- Job: hold up one corner of a plastic cover over the electronics on a robot's deck.
- Below is an aluminium deck plate, 6.35 mm thick. Its underside must stay flush, as another cover lies 2.5 mm beneath.
- Above, the cover's underside is 87.85 mm over the deck's top face. A self-adhesive reclosable fastener, 25 × 25 × 5.7 mm, goes between post and cover, so that the cover pulls off by hand.
- Loads: somebody leaning on the cover, 300 N straight down; a knock of 50 N sideways at the top.
- Dry, indoors. We need 200 a year.

Only the length is critical: 87.85 less the 5.7 fastener leaves 82.15 mm. A plain round post does the job, sawn from 20 mm bar of 6061-T6, then drilled and tapped. There is nothing to mill.

The diameter comes from the two ends. At the top the fastener needs a face to stick to, and 20 mm backs half of its 25 mm square. At the foot the width resists tipping: 50 N at 82 mm is 4.1 N m, and over the 10 mm radius that pulls about 410 N on one central screw, which an M4 carries easily. Leaning on it gives only 300 / 314, about 1 MPa.

The foot has an M4 thread 12 mm deep. A countersunk M4 × 16 comes up through the deck, stays flush below, and engages over 9 mm.

The part in CadQuery (millimetres):

```python
"""Step post."""

import cadquery as cq

FORMED = 2.8  # wall of vacuum-formed covers
DECK_Z = 238
STEP_TOP = 335
PLATE = 6.35
DECK_PLATE_TOP = DECK_Z + PLATE
PITCH = {2: 0.4, 2.5: 0.45, 3: 0.5, 4: 0.7, 5: 0.8, 6: 1, 8: 1.25, 10: 1.5, 12: 1.75}  # metric coarse threads


def tap(body, d, depth):
    """Tapped hole in the underside; the core runs on for three pitches."""
    core = round(d - PITCH[d] + 0.01, 1)
    return (
        body.faces("<Z").workplane(origin=(0, 0, 0)).hole(d, depth)
        .faces("<Z").workplane(origin=(0, 0, 0)).hole(core, depth + 3 * PITCH[d])
    )


PAD_THICK = 5.7

post = cq.Workplane("XY").circle(10).extrude(STEP_TOP - FORMED - PAD_THICK - DECK_PLATE_TOP)
post = tap(post, 4, 12)

result = post
```
